Design the runner that presses a rubber track's ground run onto stair edges. Two work side by side in each track of a power wheelchair. Positions are (forward, up) in mm from the floor under the rear leg pivot.

- The belt's inner face runs at height 17, between wheels of 39 radius at (-423, 56) and (345, 56).
- The channel between the aluminium side plates is 66 wide. The belt is 60 wide, and its central lugs are 34 wide and 9 high.
- Five round posts of 14 diameter, each with a collar of 18 diameter over the middle 36 of the channel, hold the part: (-335, 42), (-195, 42), (-54, 54), (100, 42), (215, 42).
- Fixed housings of 58 diameter cross at (0, 53) and (276, 60).
- Load: 615 N at one stair edge, with the belt sliding at 0.2 m/s, wet and gritty.
- Yearly need: 1,200.

Sliding under load without grease points to acetal. A flat profile can be milled from 15 mm sheet with no mould. A laser would melt and taper so deep an edge, and that edge is the sole.

Two 14.8 mm strips leave at least 36 mm of the channel open, so the lugs pass with 1 mm or more at each side. Each strip then carries at least 11.8 mm of the belt's width. If the belt spreads the edge load over 26 mm, the pressure is 615 / (11.8 × 26) = 2 MPa.

The sole is flat at height 17. Both ends rise 5 mm through 20 mm radii, so the belt runs on without catching. Ears reach up round the five posts, with one round hole of 14.3 mm and four slots. The strip needs no screws of its own, since a side plate and the posts' collars keep it in place. They leave it exactly 15 mm, though, and sheet sold as 15 mm comes thicker, so it is planed to 14.8 mm first.

Five round holes would be too tight. Over the 550 mm between the end posts, acetal moves 1.4 mm more than the aluminium plates in a change of 30 °C, and such holes would give only 0.3 mm. So only the hole at (-54, 54) is round, and sets the strip's place. The others are slots, 14.3 mm high and 16.3 mm long. They give 1.15 mm each way, and the farthest post, 281 mm off, asks for 0.7 mm.

Cut-outs of 59 mm clear the housings. Only 6.5 mm of acetal is left under the rear one, but the housing backs it after 0.5 mm of bending. The front one only dips into the strip's sloping top edge, so the 0.9 mm that the strip moves there in 30 °C closes the 0.5 mm gap by 0.4 mm.

The model, in OpenSCAD:

```openscad
// Slide strip.

$fn = 180;

HEEL = [-423, 56];
IDLER_R = 39;
STRIP = 15;  // the room between side plate and collar
STRIP_PLAY = 0.2;  // planed off the sheet
COVER_HOLES = [[-54, 54], [40, 40]];
SPACERS = [[-335, 42], [-195, 42], COVER_HOLES[0], [100, 42], [215, 42]];
SPACER_END = 14;
SPACER_SLOT = 2;  // acetal grows more than the aluminium plates
REAR_PIVOT = [0, 53];
FRONT_PIVOT = [276, 60];
LEG_HOUSING = 58;

PIVOTS = [REAR_PIVOT, FRONT_PIVOT];

sole = HEEL[1] - IDLER_R;
back = 38;
hole = SPACER_END + 0.3;
ears = [
    for (i = [len(SPACERS) - 1 : -1 : 0])
        let (x = SPACERS[i][0], z = SPACERS[i][1])
        each [[x + 24, back, 6], [x + 12, z + 17, 9], [x - 12, z + 17, 9], [x - 24, back, 6]]
];

function xy(p) = [p[0], p[1]];
function unit(v) = v / norm(v);

// The arc that rounds the corner "here" by its third number.
function corner_arc(before, here, after) =
    let (
        u = unit(xy(before) - xy(here)),
        v = unit(xy(after) - xy(here)),
        r = here[2],
        half = acos(u * v) / 2,
        centre = xy(here) + unit(u + v) * r / sin(half),
        start = xy(here) + u * r / tan(half) - centre,
        from = atan2(start[1], start[0]),
        sweep = sign(cross(-u, v)) * (180 - 2 * half),
        steps = max(2, ceil($fn * abs(sweep) / 360))
    )
    [for (i = [0 : steps]) let (a = from + sweep * i / steps) centre + r * [cos(a), sin(a)]];

// A polygon whose corners are rounded by their third number.
module outline(points) {
    n = len(points);
    polygon([
        for (i = [0 : n - 1])
            each corner_arc(points[(i + n - 1) % n], points[i], points[(i + 1) % n])
    ]);
}

module oblong(long, wide) {
    hull()
        for (side = [-1, 1])
            translate([side * (long - wide) / 2, 0])
                circle(d = wide);
}

module holes(points, d) {
    for (point = points)
        translate(point)
            circle(d = d);
}

module slide_strip() {
    linear_extrude(STRIP - STRIP_PLAY)
        difference() {
            outline(concat(
                [[-380, sole + 5, 2], [-366, sole, 20], [288, sole, 20], [302, sole + 5, 2], [250, back, 10]],
                ears,
                [[-380, back, 4]]
            ));
            holes(PIVOTS, LEG_HOUSING + 1);
            holes([COVER_HOLES[0]], hole);  // sets the strip's place
            for (point = SPACERS)
                if (point != COVER_HOLES[0])
                    translate(point)
                        oblong(hole + SPACER_SLOT, hole);
        }
}

slide_strip();
```
